- Holds the hydraulic and electric connections for tools at the nose of a tracked carrier.
- Fixing: two M8 threads, 32 apart, in the outer face of an 8 mm frame plate. The upper one is 27 behind the plate's front edge and 19.5 below its top. Their line leans 7° back from upright.
- To carry: two half-inch couplers (M20 x 1.5 stem, 40 mm sleeve), one drain coupler (M16 x 1.5, 32 mm sleeve) and one electric socket (M16 x 1.5, 28 mm across). All point forward, with nuts and hose elbows behind. The couplers' elbows turn inward, over the frame plate's top; the hoses of the two large ones are 20 mm thick, with their middle 40 mm behind the front of the connectors' face.
- A snagged hose can pull any coupler forward with 500 N.
- Mud, rain, spilt oil, frequent handling.
- 150 a year.

Four connectors in a column need a narrow upright face ahead of the frame plate, and a foot on the plate's side. That is an angle: 5 mm S235, laser cut, folded once and zinc plated, since hands and couplers would soon wear off paint.

The connectors' holes lie 32 mm out from the frame plate's face. The drain coupler sits between the two large ones at a pitch of 37: half of 40 and half of 32, plus 1 mm. The socket is lowest, another 42 down.

The foot is 60 wide where it is bolted. Above the frame plate it continues as a 25 mm lip. With 500 N on the top coupler, 88 mm above the wide foot, the angle sees 44 N m / 0.80 cm³ = 55 MPa. A bare flange would see 37 N m / 0.146 cm³ = 253 MPa at the lower coupler's hole, beyond yield.

The hoses set the lip's width: the two large ones begin at 40 - 20 / 2 = 30 mm, so a 30 mm lip would chafe them with its cut edge. At 25 mm it leaves them 5 mm. The two free corners of the connectors' face and the lip's top corner are rounded to 8 mm, since hands reach for the couplers there.

The model, in FreeCAD:

```python
"""Coupler bracket, drawn upright; on the carrier it leans 7° back.

x runs to the rear from the front of the connectors' face, -y out from the frame plate's outer face, z up from the bracket's lower end.
"""

import math
import FreeCAD as App
import Part
from FreeCAD import Vector

CLEAR = {3: 3.4, 4: 4.5, 5: 5.5, 6: 6.6, 8: 9, 10: 11, 12: 13.5, 16: 17.5, 20: 21}  # clearance holes
TOOL_SOCKET = 34
COUPLER_OUT, COUPLERS, DRAIN_COUPLER, COUPLER_BOLTS = 32, (76, 150), 113, ((42, 14), (42, 46))


def contour(*corners):
    """A polygon face in XY; a third number rounds that corner."""
    points = [Vector(c[0], c[1], 0) for c in corners]
    bends = []
    for i, c in enumerate(corners):
        p = points[i]
        if len(c) == 2:
            bends.append((p,))
            continue
        r = c[2]
        a = (points[i - 1] - p).normalize()
        b = (points[(i + 1) % len(points)] - p).normalize()
        half = a.getAngle(b) / 2
        run = r / math.tan(half)
        middle = p + (a + b).normalize() * (r / math.sin(half) - r)
        bends.append((p + a * run, middle, p + b * run))
    edges = []
    for i, bend in enumerate(bends):
        edges.append(Part.LineSegment(bends[i - 1][-1], bend[0]).toShape())
        if len(bend) == 3:
            edges.append(Part.Arc(*bend).toShape())
    return Part.Face(Part.Wire(edges))


def rod(d, start, end):
    """A round bar from start to end."""
    run = Vector(*end) - Vector(*start)
    return Part.makeCylinder(d / 2, run.Length, Vector(*start), run)


# folded sheet: t thick, inside radius r
t, r = 5, 6
section = contour((60, 0), (0, 0, r + t), (0, -56), (t, -56), (t, -t, r), (60, -t))
sheet = section.extrude(Vector(0, 0, 178))

outline = contour((0, 0), (60, 0, 8), (60, 62, 8), (25, 62, 4), (25, 178, 8), (0, 178))  # the lip stays 5 clear of the hoses
outline = outline.rotated(Vector(0, 0, 0), Vector(1, 0, 0), 90)
p = sheet.common(outline.extrude(Vector(0, -60, 0))).removeSplitter()

# free corners of the connectors' face, for the hands
corners = [e for e in p.Edges if e.CenterOfMass.y < -55.99 and abs(e.Length - t) < 0.01]
p = p.makeFillet(8, corners)

holes = [rod(CLEAR[8], (x, 0, z), (x, -t, z)) for x, z in COUPLER_BOLTS]
for d, heights in ((CLEAR[20], COUPLERS), (CLEAR[16], (DRAIN_COUPLER, TOOL_SOCKET))):
    for z in heights:
        holes.append(rod(d, (0, -COUPLER_OUT, z), (t, -COUPLER_OUT, z)))

result = p.cut(holes)
Part.show(result)
```
